The rear end of a servo motor needs a lid over its encoder, which also carries the signal connector. Take the joint with the rear shield as datum, distances rearward, X across and Y up from the shaft axis.

- Shield: 77 mm square; spigot 71.97, 5 long, with an O-ring of 1.5 cord; four M3 threads, 7 deep, on an 80 circle at 45°.
- Encoder: 56 across. Its two mounting tabs reach radius 34.8 at 5.3 behind the joint, and their screw heads radius 34 at 7.4.
- Its plug ends at 29.2, and six leads loop behind it to 36.
- Connector: 25 square base, seated 38 above the axis, centred at X -15.5 and 20.5 behind the joint; four M2.5 screws on a 20 square, entering 4.5; cable way of 10 in the middle.
- IP54. A fitter must get it off again despite the O-ring's grip.

We need 6,000 a year.

A closed box with one thick corner per screw suits a gravity die casting in A356. The outside tapers by 0.75° and the encoder room by 1.6°, so both leave the die. The cover is 41 mm long with a 3 mm floor, which leaves the lead loop 2 mm.

The joint has a turned register, 72 mm and 5.5 deep, with a lead-in for the O-ring. The room behind it starts at 69.5, which clears the tabs' screw heads by 0.7.

The M3 heads sit in deep 6.5 mm counterbores that leave 14 mm of grip. A common 20 mm screw then reaches 6 mm into the shield.

The top is milled flat at 38 for the connector. Above the room's crown the wall is under 4 mm, too thin for the inner pair of screws, so a cast boss backs them. Underneath, two notches 1.5 high and 3 deep take a screwdriver's blade.

The model, in build123d:

```python
"""Cover.

The origin is on the shaft axis in the joint face. Z points forward, to the shield, so the cover lies at negative Z.
FEEDBACK_AT[1], HOUSING_Z, REAR_Z and COVER_Z count from the motor's flange face, 120 in front of the joint.
"""

from math import cos, radians, sin, tan
from build123d import *

FLANGE_T = 11
BODY, BODY_CORNER_D = 77, 96
HOUSING_L, REAR_L, COVER_L = 74, 35, 41
COVER_TOP, COVER_EDGE_R, COVER_DRAFT = 38, 2.5, 0.75
COVER_FLOOR_T, COVER_ROOM_D = 3, 69.5
STOCK, CORE_DRAFT, CAST_R = 1.1, 2.5, 2  # machining stock, draft of the boss in the room, and inside radius of the casting
PRY_AT, PRY_W, PRY_DEPTH, PRY_H = 18, 10, 3, 1.5  # two notches under the cover take a screwdriver's blade
REGISTER_D = 72
REGISTER_BORE_L = 5.5
LEAD_IN_L, LEAD_IN_R = 1.1, 0.5
THREADS = {2.5: (0.45, 2.9), 3: (0.5, 3.4), 4: (0.7, 4.5), 5: (0.8, 5.5)}
COVER_SCREW_CIRCLE, COVER_SINK_D = 80, 6.5
COVER_GRIP = 14
SMALL_THREAD_L = 5.3
BASE_SCREWS = 20
FEEDBACK_AT = (-15.5, -140.5)
FEEDBACK_WAY = 10
WAY_FLOOR = 22
HOUSING_Z = -FLANGE_T
REAR_Z = HOUSING_Z - HOUSING_L
COVER_Z = REAR_Z - REAR_L


def slope(angle):
    return tan(radians(angle))


def polar(r, angle):
    return r * cos(radians(angle)), r * sin(radians(angle))


def diagonals(circle):
    return [polar(circle / 2, 45 + 90 * k) for k in range(4)]


def outline(*corners, on=Plane.XZ):
    """A closed outline; a corner's third number is its radius. On Plane.XZ it is a half section (r, z)."""
    with BuildSketch() as sketch:
        Polygon(*[c[:2] for c in corners], align=None)
        for corner in corners:
            if len(corner) > 2:
                fillet(sketch.vertices().sort_by_distance((*corner[:2], 0))[0], corner[2])
    return on * sketch.sketch


def tap_drill(size):
    return size - THREADS[size][0]


def drill_depth(size, thread_length):
    return thread_length + 2 * THREADS[size][0]


def tapped_hole(size, length):
    """The room of a blind thread and its drill, from z = 0 down."""
    r, depth = tap_drill(size) / 2, drill_depth(size, length)
    with BuildPart() as hole:
        revolve(outline((0, 0), (size / 2, 0), (size / 2, -length), (r, -length), (r, -depth), (0, -depth - r / slope(59))), Axis.Z)
    return hole.part


def register_bore(face, way):
    """Corners of a register bore with the O-ring's lead-in, from the joint face inward."""
    r = REGISTER_D / 2
    return [(r + LEAD_IN_R, face), (r, face + way * LEAD_IN_L), (r, face + way * REGISTER_BORE_L)]


def wall_boss(width, floor, top):
    """A drafted boss with a round nose at the origin, running along X into a wall."""
    with BuildPart() as part:
        with BuildSketch(Plane.XY.offset(top)):
            SlotCenterPoint((5, 0), (0, 0), width)
        extrude(amount=abs(top - floor) + 1, dir=(0, 0, 1 if floor > top else -1), taper=-CORE_DRAFT)
    return part.part


def cover_skin():
    """The outside as cast; it has stock on the joint face and on the connector's side."""
    lean, length = slope(COVER_DRAFT), COVER_L + STOCK
    with BuildPart() as skin:
        with BuildSketch(Plane.XY.offset(STOCK)):
            with Locations((0, STOCK / 2)):
                Rectangle(BODY, BODY + STOCK)
        extrude(amount=length, dir=(0, 0, -1), taper=COVER_DRAFT)
        revolve(outline((0, STOCK), (BODY_CORNER_D / 2, STOCK), (BODY_CORNER_D / 2 - length * lean, -COVER_L), (0, -COVER_L)), Axis.Z, mode=Mode.INTERSECT)
        fillet(skin.edges().group_by(Axis.Z)[0], COVER_EDGE_R)
    return skin.part


def cover_room():
    """The cast room for the encoder"""
    floor = COVER_FLOOR_T - COVER_L
    wall = lambda z: COVER_ROOM_D / 2 + (z + REGISTER_BORE_L) * slope(1.6)
    with BuildPart() as room:
        revolve(outline((0, 2), (wall(2), 2), (wall(floor), floor, CAST_R), (0, floor)), Axis.Z)
        with Locations((FEEDBACK_AT[0] + BASE_SCREWS / 2, COVER_TOP - 5.2)):  # backs the inner connector screws
            add(wall_boss(5.5, floor, -REGISTER_BORE_L - 1), rotation=(0, 0, 90), mode=Mode.SUBTRACT)
    return room.part


top = Plane((FEEDBACK_AT[0], COVER_TOP, FEEDBACK_AT[1] - COVER_Z), x_dir=(1, 0, 0), z_dir=(0, 1, 0))
with BuildPart() as cover:
    add(cover_skin())
    split(bisect_by=Plane.XY, keep=Keep.BOTTOM)
    split(bisect_by=top, keep=Keep.BOTTOM)
    add(cover_room(), mode=Mode.SUBTRACT)
    revolve(outline((0, 0), *register_bore(0, -1), (0, -REGISTER_BORE_L)), Axis.Z, mode=Mode.SUBTRACT)
    with Locations(*[(x, y, -COVER_L) for x, y in diagonals(COVER_SCREW_CIRCLE)]):
        Hole(THREADS[3][1] / 2, COVER_L)
        Hole(COVER_SINK_D / 2, COVER_L - COVER_GRIP)
    with BuildSketch():
        with Locations((PRY_AT, -BODY / 2), (-PRY_AT, -BODY / 2)):
            SlotOverall(PRY_W + 2 * PRY_DEPTH, 2 * PRY_DEPTH)
    extrude(amount=-PRY_H, mode=Mode.SUBTRACT)
    with Locations(top):
        Hole(FEEDBACK_WAY / 2, COVER_TOP - WAY_FLOOR)
        with GridLocations(BASE_SCREWS, BASE_SCREWS, 2, 2):
            add(tapped_hole(2.5, SMALL_THREAD_L), mode=Mode.SUBTRACT)

result = cover.part
```
